We need the bearing block for a sprung drive wheel on an indoor robot. The wheel's arm swings 5.5 degrees each way on a 12 mm steel pin. The pin runs in two flanged plastic bushes, one from each end: 14 mm outside, 14 mm long under a 1 mm flange of 20 mm.

Take the top of the base plate as datum. The pin's axis is horizontal, 16 mm above it. The plate is 5 mm steel and can be drilled or tapped where you like. You have 26 mm ahead of the axis, 40 mm behind it, and 40 mm along the pin.

The floor pushes the wheel up with as much as 133 N, 50 mm outboard of the block's middle. Both bushes must line up, or the arm will bind. Dry indoor use. 240 a year.

The load is small but sits well to one side: 133 N × 50 mm = 6.7 N m tries to cock the pin. With the bushes' middles about 18 mm apart, that puts some 370 N on each. The push itself adds half of its 133 N to the outboard one, which takes about 436 N. On 12 × 14 mm that is 2.6 MPa, easy for a plain bush.

So the block is 32 mm along the pin, enough for both bushes with 4 mm between them. It is sawn from 6061-T6 flat bar, 50 mm long and 30 mm high. The only accurate feature is the 14 mm seat, drilled and reamed right through in one pass, which lines the bushes up without further care. Its mouths are chamfered 0.5 mm to start them.

Two 5.5 mm holes run down from the top, 17 mm either side of the axis, for M5 screws into the plate. They leave 7.25 mm of metal to the bore. Against tipping, the screws act 16 mm from the block's inboard edge, and the push 66 mm from it: 133 N × 66 mm / 16 mm is about 550 N over the pair, far below their preload.

CAD program (build123d, mm):

```python
"""Pivot block."""

from build123d import *

PLATE = 5
CLEAR = {3: 3.4, 4: 4.5, 5: 5.5, 6: 6.6}
BASE_Z = 28
PIVOT_Z = 44
PIVOT_BLOCK, PIVOT_BLOCK_SCREW_Y = (32, 50, 30), 17
BUSH_OD = 14
CENTRED_ON = (Align.CENTER, Align.CENTER, Align.MIN)


def holes(plane, places, d, depth=2 * PLATE + 1):
    """Round holes square to the plane, cut half of the depth to each side of it."""
    with Locations(*[plane.location * Pos(*p) for p in places]):
        Cylinder(d / 2, depth, mode=Mode.SUBTRACT)


EDGE = 0.5  # lead-in chamfer

with BuildPart() as block:
    Box(*PIVOT_BLOCK, align=CENTRED_ON)
    holes(Plane.YZ, [(0, PIVOT_Z - BASE_Z)], BUSH_OD, PIVOT_BLOCK[0])
    chamfer(block.edges().filter_by(GeomType.CIRCLE), EDGE)
    holes(Plane.XY, [(0, end * PIVOT_BLOCK_SCREW_Y) for end in (-1, 1)], CLEAR[5], 3 * PIVOT_BLOCK[2])

result = block.part
```
